- One of the two side members of a roller conveyor for 50 kg bags, 800 mm long. It holds the rear ends of 24 rollers.
- Rollers: 102 mm in diameter, 10 kg each, at 190.5 mm pitch, the first 249 mm from the member's discharge end. Their fixed axles end flat against its inner face, with M12 threads in the ends.
- Drive chains pull the eighth and ninth rollers down, close to this member, with up to 2.0 kN each.
- The axles lie 25 mm below its top. Bags must pass above it.
- Legs, 80 mm square, stand under it at 40, 2,910 and 4,400 mm from the discharge end. An upright, 140 x 80 mm, stands on it at 3,100 with 0.5 kN.
- Overall length: up to 4,800 mm.
- The bolts are pulled tight and must stay so under vibration and dust.
- 20 a year.

The longest span, 2,870 between legs, carries fourteen rollers and up to four bags. Half of that and the rail's own weight make about 1.9 kN: 1.9 x 2.87 / 8 = 0.68 kN m. At full pull the two chains add 2.6 kN m. S235 tube 80 x 80 x 4 then bears 120 MPa, about half its yield strength. It sags under 3 mm from the weight, and about 8 more at full pull. It also matches the legs.

The tube is sawn to 4,730, which leaves 100 beyond the last axle. With the axles 25 below the top, the rollers stand 26 proud and bags never touch the rail.

An M12 bolt pulled tight would crush a 4 mm wall. Each bolt therefore runs through a 20 mm sleeve, which enters by a 20.2 hole in the inner wall and bears on the outer one. The outer wall has only a 13.5 hole.

CAD program (build123d, mm):

```python
"""Rear deck rail."""

from build123d import *

X, Y, Z = Vector(1, 0, 0), Vector(0, 1, 0), Vector(0, 0, 1)
STANDING = (Align.CENTER, Align.CENTER, Align.MIN)
CORNER_TUBE, BASE_TUBE, TOP_TUBE, BEAM_TUBE = (140, 140, 5), (120, 120, 4), (120, 120, 5), (100, 100, 4)
RAIL_TUBE, LIGHT_TUBE, JAW_TUBE, FENCE_TUBE = (80, 80, 4), (60, 60, 4), (40, 40, 3), (30, 30, 2)
CORNER, BASE, TOP, BEAM, RAIL, LIGHT, JAW_BAR, FENCE = (
    s[0] for s in (CORNER_TUBE, BASE_TUBE, TOP_TUBE, BEAM_TUBE, RAIL_TUBE, LIGHT_TUBE, JAW_TUBE, FENCE_TUBE))
LARGE_SLEEVE = (20, 3)
SLEEVE_PLAY = 0.2
CAP = 5
CLEAR = {5: 5.5, 6: 6.6, 8: 9, 10: 11, 12: 13.5, 14: 16, 16: 17.5, 20: 22, 24: 24.5}
ROLLER_CHAIN = (15.875, 10.16, 9.65, 14.7, 17, 5.1, 19.6)  # 10B-1
PICK_X = -70
DECK_TOP = 2160
DECK_START = -700
DECK_END = 4030
ROLLER_Z = 2135
ROLLER_SPAN = 12
ROLLER_PITCH = ROLLER_SPAN * ROLLER_CHAIN[0]
PICK_ROLLERS, INFEED_ROLLERS = 8, 16
ROLLER_XS = [PICK_X + (k - 2) * ROLLER_PITCH for k in range(PICK_ROLLERS + INFEED_ROLLERS)]


def on(point, z=Z, x=None):
    """A place: origin, the way its z points, and the way its x points."""
    return Plane(origin=point, z_dir=z, x_dir=x if x is not None else Y if abs(z.X) > 0.5 else X).location


def drill(d, points, way, depth, mode=Mode.SUBTRACT):
    """Holes (or bosses) that start at the points and run the given way."""
    with Locations(*[on(point, way) for point in points]):
        Cylinder(d / 2, depth, align=STANDING, mode=mode)


def cut_tube(section, length, plane, *holes):
    """A length of hollow section along the plane's normal; holes as for drill()."""
    width, height, wall = section
    with BuildPart() as tube:
        with BuildSketch(plane):
            RectangleRounded(width, height, 2 * wall)
            RectangleRounded(width - 2 * wall, height - 2 * wall, wall, mode=Mode.SUBTRACT)
        extrude(amount=length)
        for hole in holes:
            drill(*hole)
    return tube.part


def sleeve_holes(tube, points, way):
    return tube[0] + SLEEVE_PLAY, points, way, CAP


side = 1

z = ROLLER_Z - DECK_TOP + RAIL / 2
axles = [(x - DECK_START, -side * RAIL / 2, z) for x in ROLLER_XS]

result = cut_tube(RAIL_TUBE, DECK_END - DECK_START, Plane.YZ, (CLEAR[12], axles, Y * side, RAIL), sleeve_holes(LARGE_SLEEVE, axles, Y * side))
```
